- Drives a compartment door's gear from a small worm gear motor.
- Mates with a 42-tooth spur gear, module 1, 20° pressure angle, on a centre distance of 35 mm.
- Datum: top of the motor plate. The mating teeth lie from 7.5 to 12.5 mm above it.
- Motor shaft: 6 mm round, ends 10 mm above the plate, with a flat 2.5 mm from its axis.
- An M4 × 6 set screw fixes it and must not stand out.
- The door's clutch slips at 1.9 N m on the large gear.
- Slow, intermittent motion indoors, with little or no grease.
- 240 a year.

The centre distance settles the teeth: 2 × 35 − 42 = 28 at module 1. When the clutch slips, the large gear's 1.9 N m over its 21 mm radius puts 90.5 N on a tooth. On a 5 mm face that is about 90.5/(5 × 1 × 0.35) = 52 MPa, which brass carries.

I turn the blank from C360 and hob the teeth. Each tooth is thinned by 0.08 mm for backlash.

The mesh lies well above the plate, so a 6.5 mm hub fills the height below it and starts 1 mm clear of the plate. The hub also takes the set screw, away from the teeth. Its diameter follows from the screw: 2.5 mm to the flat plus 6 mm of screw gives a radius of 8.5 mm, so the screw ends flush. At 17 mm the hub is smaller than the 25.5 mm root circle, and the hob can run out past it.

The model, in CadQuery:

```python
"""Door pinion. The origin is in the hub's lower face, 1 mm above the motor plate."""

import math
import cadquery as cq

MODULE = 1
PINION_TEETH = 28
BACKLASH = 0.08
GEAR_HUB, GEAR_HUB_L, GEAR_W, MOTOR_SHAFT, SET_SCREW = 17, 6.5, 5, 6, (4, 6)
CLUTCH_D = 26


def cos(degrees):
    return math.cos(math.radians(degrees))


def tan(degrees):
    return math.tan(math.radians(degrees))


def spur_teeth(teeth):
    """A rim with involute teeth of 20 degrees, at the height of the mesh."""
    pitch = MODULE * teeth / 2
    base, tip, root = pitch * cos(20), pitch + MODULE, pitch - 1.25 * MODULE

    def flank(radius, angle, side):
        pressure = math.acos(min(base / radius, 1))
        half = (math.pi * MODULE / 2 - BACKLASH) / (2 * pitch) + tan(20) - math.radians(20) - math.tan(pressure) + pressure
        return radius * math.cos(angle + side * half), radius * math.sin(angle + side * half)

    outline = cq.Workplane("XY", origin=(0, 0, GEAR_HUB_L)).moveTo(*flank(root, 0, -1))
    for k in range(teeth):
        a, b = 2 * math.pi * k / teeth, 2 * math.pi * (k + 1) / teeth
        outline = (
            outline.threePointArc(flank(pitch, a, -1), flank(tip, a, -1))
            .lineTo(*flank(tip, a, 1))
            .threePointArc(flank(pitch, a, 1), flank(root, a, 1))
        )
        if k < teeth - 1:
            outline = outline.lineTo(*flank(root, b, -1))
    return outline.close().extrude(GEAR_W)


def set_screw_hole():
    return cq.Workplane("YZ", origin=(0, 0, GEAR_HUB_L / 2)).circle(SET_SCREW[0] / 2).extrude(CLUTCH_D)


pinion = (
    cq.Workplane("XY")
    .circle(GEAR_HUB / 2)
    .extrude(GEAR_HUB_L)
    .union(spur_teeth(PINION_TEETH))
    .faces(">Z")
    .workplane(origin=(0, 0, 0))
    .hole(MOTOR_SHAFT)
    .cut(set_screw_hole())
)

result = pinion
```
